This part holds a rubber cable of 11 to 22 mm in a plug's neck against 100 N, without twisting it.

- Datum: the neck's floor, z toward the cable. The neck's bore is 43 mm, to z 21.7.
- Four keys in the bore, 2.8 mm wide, reach in to radius 20.3 at 45°, 135°, 225° and 315°.
- Two windows at 0° and 180°, 6.8 mm wide, z 3.2 to 6.6, can hold the part when the nut is off.
- Rubber seal: rim 39.6 mm outside, 36 mm inside and 4.3 mm thick, to be squeezed to 3.6. Its cup, 33.6 mm across, reaches z 9.
- Nut: an inner cone at 54° to the axis, 36.4 mm across at z 42.3 when slack. It advances 6.4 mm toward the floor with about 400 N and turns as it goes.
- Must release the cable when the nut is slackened.
- 200,000 a year.

Eight fingers on a ring bend inward under the cone and spring back when it retreats. Injection-moulded PA6 V0 allows the bending.

The jaws stand 22.4 mm apart, so the largest cable passes. For 11 mm each moves in 5.7 mm. The bending gathers in the 7.6 mm between the ring and the start of a stiffening spine: 5.7 / 31.5 = 0.18 rad, or about 3% strain at the 2.2 mm root. The spines keep the rest of each finger from buckling.

The slits widen from 5.4 to 6.3 mm, so neighbouring jaws do not touch on the smallest cable.

Friction and the fingers' stiffness aside, 400 N on the cone gives 290 N at the jaws. Holding 100 N then needs a friction of 0.35, which must be tested.

A skirt 1.1 mm thick lands on the neck's floor and limits the seal's squeeze to 0.7 mm. Four notches take the keys, and two barbs, 6 mm wide, snap into the windows.

The model, in build123d:

```python
"""Cable grip."""

import math
from build123d import *

DRAFT = 0.6
PLAY = 0.2  # a side, between mouldings
FAR = 45  # a radius clear of the part
RIB_W = 2.8
RIB_R = 20.3
RIBS = 4
GRIP_R, GRIP_L, GRIP_PLATE, GRIP_SKIRT, GRIP_FLAT_R, BARB_R, BARB_W, BARB_L = 21.3, 42, 2.8, 1.1, 20.9, 22.2, 6, 3
FINGERS = 8
FINGER_R = (20, 19.6)
FINGER_T = (2.2, 3.5)
FINGER_GAP = (5.4, 6.3)
SPINE_W, SPINE_R, SPINE_FROM = 2.2, 12.4, 14  # a rib inside each finger keeps it from buckling under the nut's thrust
NOSE, JAW_R, JAW_ALONG = 1.4, (11.2, 11.8), (39.5, 44)  # the jaw's face lies under the nose, so the cone can't roll it over
SEAL_GAP = 3.6
GRIP_ROOT = SEAL_GAP + GRIP_PLATE


def lean(length, angle=DRAFT):
    return length * math.tan(math.radians(angle))


def outline(*corners):
    """A face from its corners; a third number rounds that corner."""
    with BuildSketch() as face:
        Polygon(*[corner[:2] for corner in corners], align=None)
        for u, v, radius in [corner for corner in corners if len(corner) == 3]:
            fillet(face.vertices().sort_by_distance((u, v, 0))[0], radius)
    return face.sketch


def turned(*corners):
    """The section of (r, z) corners, revolved about Z."""
    with BuildPart() as body:
        with BuildSketch(Plane.XZ):
            add(outline(*corners))
        revolve(axis=Axis.Z)
    return body.part


def prism(plane, corners, length, taper=0):
    with BuildPart() as body:
        with BuildSketch(plane):
            add(outline(*corners))
        extrude(amount=length, taper=taper)
    return body.part


def grip_bore():
    """The (r, z) corners of the grip's inside, from the fingers' roots to the jaws' edge."""
    return [(FINGER_R[0] - FINGER_T[0], GRIP_ROOT), (FINGER_R[1] - FINGER_T[1], JAW_ALONG[0], 1), (JAW_R[0], JAW_ALONG[0])]


def grip_notches():
    """Room for the neck's keys."""
    with BuildPart() as notches:
        with BuildSketch(), PolarLocations(RIB_R - 2 * PLAY, RIBS, 180 / RIBS):
            Rectangle(3, RIB_W + 4 * PLAY, align=(Align.MIN, Align.CENTER))
        extrude(amount=GRIP_ROOT + 1, taper=2)
    return notches.part


skirt, root, (low, high) = GRIP_R - GRIP_SKIRT, GRIP_ROOT, [gap / 2 for gap in FINGER_GAP]
with BuildPart() as barbs:
    add(turned((skirt + PLAY, root - BARB_L), (GRIP_R - PLAY, root - BARB_L), (BARB_R, root - 0.5), (BARB_R, root), (GRIP_R - PLAY, root)))
    Box(2 * FAR, BARB_W, 2 * GRIP_L, mode=Mode.INTERSECT)
with BuildPart() as spines:
    with BuildSketch(Plane.XY.offset(JAW_ALONG[0])), PolarLocations(JAW_R[0], FINGERS):
        Rectangle(FINGER_R[0] - JAW_R[0], SPINE_W, align=(Align.MIN, Align.CENTER))
    extrude(amount=SPINE_FROM - JAW_ALONG[0], taper=DRAFT)
    add(turned((FINGER_R[1] - 1, SPINE_FROM), (FINGER_R[1] - 1, JAW_ALONG[0]), (SPINE_R, JAW_ALONG[0]), (FINGER_R[0] - FINGER_T[0], SPINE_FROM)), mode=Mode.INTERSECT)
with BuildPart() as grip:
    add(turned(*grip_bore(), (JAW_R[1], JAW_ALONG[1], 0.5), (JAW_R[1] + 1.5, JAW_ALONG[1]), (FINGER_R[1] - 2 * NOSE, GRIP_L), (FINGER_R[1] - 0.05, GRIP_L, NOSE),
               (FINGER_R[0], root, 0.6), (GRIP_R, root), (GRIP_R - lean(root, 1), 0, 0.3), (skirt, 0), (skirt, SEAL_GAP),
               (FINGER_R[0] - FINGER_T[0] + lean(GRIP_PLATE, 2), SEAL_GAP)))
    with PolarLocations(0, FINGERS, 180 / FINGERS):
        add(prism(Plane.YZ, [(-low, root, 1), (low, root, 1), (high, JAW_ALONG[1]), (-high, JAW_ALONG[1])], FAR), mode=Mode.SUBTRACT)
    split(bisect_by=Plane((0, GRIP_FLAT_R, root), z_dir=(0, -1, lean(1))))  # keeps the gate's vestige off the neck's bore
    add(spines.part)
    add(barbs.part)
    add(grip_notches(), mode=Mode.SUBTRACT)

result = grip.part
```
